A robot's head is closed at the back by a removable panel; eyes and speakers are fitted through the opening. The panel should vanish into the painted head.

Heights are from the floor, y backwards from the robot's axis. The opening, seen square from behind, spans 1,440.6 to 1,586.1 mm and x = ±97, with 15 mm corners. The head's level sections are close to half ellipses. Height, half width, rearmost y, y of the widest line:
- 1,430: 142, 153, 7
- 1,476: 150, 175, 13
- 1,517: 151, 181, 16
- 1,558: 142, 174, 17
- 1,596: 119, 150, 17

Four M3 threads lie 3.2 mm under the surface and square to it, at 1,451 and 1,576 mm, x = ±49.8. Heads of the screws must not stand out. There is no load beyond its own weight. Yearly need: 50.

This is a piece of a strongly domed surface: at mid-height the sides fall back almost 40 mm from the middle. It has to match the head around it, because a step would show in the paint. At 192 × 143.5 mm it is small enough to print, so I laser-sinter it in PA12 straight from the head's surface, then fill and paint it. A forming tool and a trimming jig would be hard to earn back on 50 small panels.

The wall is 3 mm throughout, which brings the inner face just clear of the seats 3.2 mm under the skin. A 1 mm gap all round leaves room for paint and for the head's own tolerance, and the corners shrink to 14 mm to keep that gap even.

Four 3.4 mm holes, each square to the surface at its own place, are countersunk to 6.9 mm. The M3 heads then lie flush and can be painted to match.

CAD program (build123d, mm):

```python
"""Head hatch."""

import math
from bisect import bisect
from functools import cache
from itertools import accumulate
from build123d import *

WALL = 3.0
CLEAR = {3: 3.4, 4: 4.5, 5: 5.5}  # clearance holes, ISO 273 medium
SKIRT_ROWS = [
    (35, 269, -270, 268, -1, 0, 0), (76, 270, -273, 268, -2, 0, 0), (137, 260, -265, 256, -4, 0, 0),
    (209, 244, -251, 237, -7, 0, 0), (311, 223, -234, 212, -11, 0, 0), (413, 199, -214, 185, -14, 0, 0),
    (515, 176, -193, 158, -17, 0, 0), (607, 156, -175, 138, -18, 0, 0), (679, 144, -163, 126, -18, 0, 0),
    (750, 138, -156, 122, -15, 0, 0), (827, 136, -156, 123, -12, 0, 0)]
TORSO_ROWS = [
    (766, 138, -164, 125, -12, 0, 0), (817, 142, -168, 130, -11, 0, 0), (863, 147, -172, 133, -10, 0.03, 0.05),
    (919, 152, -174, 135, -9, 0.05, 0.12), (965, 159, -176, 138, -8, 0.1, 0.2), (1016, 173, -181, 143, -7, 0.15, 0.28),
    (1067, 187, -183, 148, -6, 0.15, 0.32), (1118, 207, -177, 153, -6, 0.03, 0.27), (1151, 231, -169, 155, -6, -0.22, 0.05),
    (1175, 255, -159, 154, -6, -0.42, -0.18), (1192, 263, -149, 148, -6, -0.48, -0.33), (1207, 253, -139, 136, -6, -0.46, -0.36),
    (1223, 224, -128, 124, -6, -0.38, -0.33), (1246, 179, -110, 107, -7, -0.25, -0.26), (1272, 134, -94, 90, -9, -0.2, -0.22),
    (1288, 94, -75, 71, -10, -0.1, -0.1), (1295, 61, -51, 46, -10, 0, 0)]
HEAD_ROWS = [
    (1315, 48, -96, 31, -29, 0, 0), (1328, 66, -123, 49, -27, 0, 0), (1343, 85, -134, 68, -20, -0.03, 0),
    (1359, 102, -137, 88, -12, -0.08, 0), (1384, 125, -139, 118, -3, -0.1, 0), (1430, 142, -141, 153, 7, -0.02, 0),
    (1476, 150, -146, 175, 13, 0.02, 0), (1517, 151, -149, 181, 16, 0.02, 0), (1558, 142, -139, 174, 17, 0, 0),
    (1596, 119, -116, 150, 17, 0, 0), (1626, 82, -75, 109, 17, 0, 0), (1644, 42, -30, 64, 17, 0, 0),
    (1650, 4, 13, 21, 17, 0, 0)]
TORSO_RELIEF = [
    (-1, 0, 1264, 37, 41, 46, -6, 1),  # throat
    (1, 0, 1266, 28, 26, 34, -8, 1),  # nape
    (-1, 140, 1180, 85, 16, 34, 7, 1),  # ridge from the shoulder's tip across the chest
    (-1, 82, 1021, 61, 82, 37, 9, 1)]  # chest
FACE_RELIEF = [
    (-1, 0, 1408, 18, 29, 13, 14, 1),  # nose
    (-1, 0, 1387, 29, 9, 9, 3, 1),  # upper lip
    (-1, 0, 1372, 33, 11, 22, -11, 2),  # open smile
    (-1, 0, 1346, 31, 12, 13, 6, 1)]  # lower lip and chin
SKIRT_HATCH, BACK_HATCH, HEAD_HATCH = (298, 726, 119, 82, 7), (1001, 1180, 87, 123, 7), (1440, 1587, 98, 98, 15)
HATCH_GAP = 1.0
HATCH_SINK = 6.9
SKIRT_HATCH_LEAN = 12.0
LEDGE_SHARE = 0.62
HATCH_SCREW_IN = 11.0
VENT_Z = 646.0
VENT_D = 5.0


def faired(rows, spans):
    """A cubic spline through each column of the rows, which lie spans apart; it is run through from 0 to 1."""
    knots = [0, *accumulate(spans)]
    rates = [[(v - u) / h for u, v in zip(a, b)] for a, b, h in zip(rows, rows[1:], spans)]
    slopes = [*rates, rates[-1]]
    for _ in range(30):
        for k in range(1, len(spans)):
            g, h = spans[k - 1], spans[k]
            slopes[k] = [(3 * (p * h + q * g) - h * a - g * b) / (2 * (g + h)) for p, q, a, b in zip(rates[k - 1], rates[k], slopes[k - 1], slopes[k + 1])]

    def row(s):
        k = min(max(bisect(knots, s * knots[-1]) - 1, 0), len(spans) - 1)
        h = spans[k]
        t = (s * knots[-1] - knots[k]) / h
        return [(1 - t) ** 2 * ((1 + 2 * t) * a + t * h * p) + t * t * ((3 - 2 * t) * b + (t - 1) * h * q)
                for a, b, p, q in zip(rows[k], rows[k + 1], slopes[k], slopes[k + 1])]
    return row


def upright_skin(rows, relief=()):
    """The surface through level rows: s runs up it, turn runs round it from the front."""
    row = faired(rows, [math.dist(a[:4], b[:4]) for a, b in zip(rows, rows[1:])])

    def point(s, turn):
        z, half, front, back, widest, full_front, full_back = row(s)
        ahead, across = math.cos(turn), math.sin(turn)
        share = 0.5 + ahead * (3 - ahead ** 2) / 4
        depth = share * (widest - front) * (1 + full_front * across ** 2) + (1 - share) * (back - widest) * (1 + full_back * across ** 2)
        x, y = half * across, widest - ahead * depth
        for side, x0, z0, wide, above, below, rise, crisp in relief:
            swell = sum(math.exp(-math.hypot((x - at) / wide, (z - z0) / (above if z > z0 else below)) ** (2 * crisp)) for at in {x0, -x0})
            y += side * rise * swell * max(-side * ahead, 0) ** 2
        return Vector(x, y, z)
    return point


SKIRT_SKIN, TORSO_SKIN = upright_skin(SKIRT_ROWS), upright_skin(TORSO_ROWS, TORSO_RELIEF)
HEAD_SKIN = upright_skin(HEAD_ROWS, FACE_RELIEF)


def outward(skin, s, turn, step=1e-4):
    return (skin(s, turn + step) - skin(s, turn - step)).cross(skin(s + step, turn) - skin(s - step, turn)).normalized()


def lofted(skin, inset, rings, around, crowd=0.0, bunch=1.0, seam=180):
    """The solid that lies inset within a skin. Crowd and bunch draw the sections' points together at the front and at the start."""
    sections = []
    for k in range(rings + 1):
        s = (k / rings) ** bunch
        turns = [u - crowd * math.sin(u) for u in (math.radians(seam + 360 * (j + 0.5) / around) for j in range(around))]
        points = [skin(s, turn) - outward(skin, s, turn) * inset for turn in turns]
        if k in (0, rings):
            axis = (skin(s, 0) - skin(s, math.pi)).cross(skin(s, math.pi / 2) - skin(s, -math.pi / 2)).normalized()
            level = sum(p.dot(axis) for p in points) / around
            points = [p + axis * (level - p.dot(axis)) for p in points]
        way = ((points[1] - points[-1]) * 8 - points[2] + points[-2]) / 12
        sections.append(Wire([Edge.make_spline([*points, points[0]], [way, way], parameters=list(range(around + 1)), scale=False)]))
    return Solid.make_loft(sections)


def spot(skin, z, x=0.0, back=True, bearing=None):
    """The plane that touches an upright skin at height z, at x or at a bearing from the front."""
    low, high = 0.0, 1.0
    for _ in range(30):
        s = (low + high) / 2
        low, high = (s, high) if skin(s, 0).Z < z else (low, s)
    turn = math.asin(x / skin(s, math.pi / 2).X) if bearing is None else math.radians(bearing)
    turn = math.pi - turn if back and bearing is None else turn
    normal = outward(skin, s, turn)
    return Plane(skin(s, turn), x_dir=Vector(0, 0, 1).cross(normal), z_dir=normal)


def facing_back(y, z, lean=0.0):
    return Plane((0, y, z), x_dir=(-1, 0, 0), z_dir=(0, math.cos(math.radians(lean)), math.sin(math.radians(lean))))


def hatch_screws(skin, hatch):
    """The planes of a hatch's screws: the lower pair, then the upper."""
    bottom, top, wide_bottom, wide_top, _ = hatch
    return [spot(skin, z, side * (wide * LEDGE_SHARE - HATCH_SCREW_IN))
            for z, wide in ((bottom + HATCH_SCREW_IN, wide_bottom), (top - HATCH_SCREW_IN, wide_top)) for side in (-1, 1)]


VENT_PLANE = facing_back(spot(SKIRT_SKIN, VENT_Z).origin.Y, VENT_Z, SKIRT_HATCH_LEAN)
HEAD_HATCH_PLANE = facing_back(60, sum(HEAD_HATCH[:2]) / 2)
HATCH_SCREWS = [*hatch_screws(SKIRT_SKIN, SKIRT_HATCH), *hatch_screws(TORSO_SKIN, BACK_HATCH), *hatch_screws(HEAD_SKIN, HEAD_HATCH)]


@cache
def head_loft(inset=0.0):
    return lofted(HEAD_SKIN, inset, 84, 48, crowd=0.6, bunch=1.25)


def hatch_outline(skin, hatch, plane, gap=0.0):
    """A hatch's edge as seen square to a plane: level top and bottom, slanted sides, round corners."""
    bottom, top, wide_bottom, wide_top, corner = hatch
    lower, upper = ([tuple(plane.to_local_coords(spot(skin, z, x).offset(-WALL / 2).origin))[:2] for x in (wide, 0, -wide)]
                    for z, wide in ((bottom + gap, wide_bottom - gap), (top - gap, wide_top - gap)))
    with BuildSketch() as outline:
        with BuildLine():
            for a, b, c in (lower, upper):
                ThreePointArc(a, b, c) if abs(a[1] - b[1]) > 1 else Line(a, (c[0], a[1]))
            Line(lower[0], upper[0])
            Line(lower[2], upper[2])
        make_face()
        fillet(outline.vertices(), corner - gap)
    return outline.sketch


loft = head_loft
outline = hatch_outline(HEAD_SKIN, HEAD_HATCH, HEAD_HATCH_PLANE, HATCH_GAP)
plane = HEAD_HATCH_PLANE
screws = HATCH_SCREWS[8:]
vents = ()

with BuildPart() as cover:
    extrude(plane * outline, 160, plane.z_dir)
    add(loft(), mode=Mode.INTERSECT)
    add(loft(WALL), mode=Mode.SUBTRACT)
    with Locations(*screws):
        CounterSinkHole(CLEAR[3] / 2, HATCH_SINK / 2, 2 * WALL, 90)
    if vents:
        with Locations(VENT_PLANE), Locations(*vents):
            Hole(VENT_D / 2, 4 * WALL)

result = cover.part
```
